A pallet changer's drive and end stops need a cross member between two bed walls 1830 mm apart; 120 are built a year. Taking the drive shaft's axis at mid-width as datum, a worm box with its motor, 24 kg together, has its foot 72 mm ahead of the axis with holes 100 mm apart in height and 85 mm across, bearing pads of 150 x 50 mm stand 830 mm to each side, four buffer posts with M12 studs 20 mm long sit 400 mm to each side, 72.5 mm above and below, and a switch bracket has 9 mm holes 585 mm toward the far wall, 60 mm above and below. A stalled drive can press a pallet on two posts with 4200 N; a cover lies 120 mm ahead of the axis, and a pump housing reaches up to 105.5 mm below it.

Everything here bolts or welds to one upright face, so a solid flat does the job: S235, 200 x 30 mm, sawn to 1830 mm and welded between the walls.

The 200 mm height is centred on the shaft. It leaves 27.5 mm from the posts' centres to the edges, and 5.5 mm over the pump housing. The 30 mm thickness takes the posts' studs in full and ends 18 mm short of the cover.

With 2100 N on each of two posts, 515 mm from the walls, the bar bends with 1082 N m if its ends count as hinged. Through the post holes the section modulus is (200 - 24) x 30² / 6 = 26 400 mm³, so the stress is 41 MPa.

All ten threads, four M12 and six M8, go right through. They are cut on the welded bed together with those of the bearing pads, because worm box and bearings share one shaft and welding would shift holes made earlier.

CAD program (CadQuery, mm):

```python
"""Front bar.

x points ahead, y toward the far wall, z up; the drive shaft's axis lies at x = -122, z = 637.5.
"""

import cadquery as cq

BED_X = (-4736, -20)
WALL_Y = (915, 1100)
BAR_X, BAR_H = (-50, BED_X[1]), 200
SHAFT_Z = 637.5
FLAG_Y = (580, 750)
BRACKET_Y = FLAG_Y[0] - 25
SIDES = (-1, 1)  # near, far

# (y, z from the shaft)
POST_FEET = [(s * 400, z - SHAFT_Z) for z in (710, 565) for s in SIDES]
BRACKET_SCREWS = [(BRACKET_Y + 30, s * 60) for s in SIDES]

front = (
    cq.Workplane("YZ", origin=(BAR_X[0], 0, SHAFT_Z))
    .rect(2 * WALL_Y[0], BAR_H)
    .extrude(BAR_X[1] - BAR_X[0])
    .faces(">X")
    .workplane(origin=(BAR_X[1], 0, SHAFT_Z))
    .rarray(85, 100, 2, 2)
    .hole(8)  # feet of worm box 063
    .pushPoints(POST_FEET)
    .hole(12)
    .pushPoints(BRACKET_SCREWS)
    .hole(8)
)

result = front
```
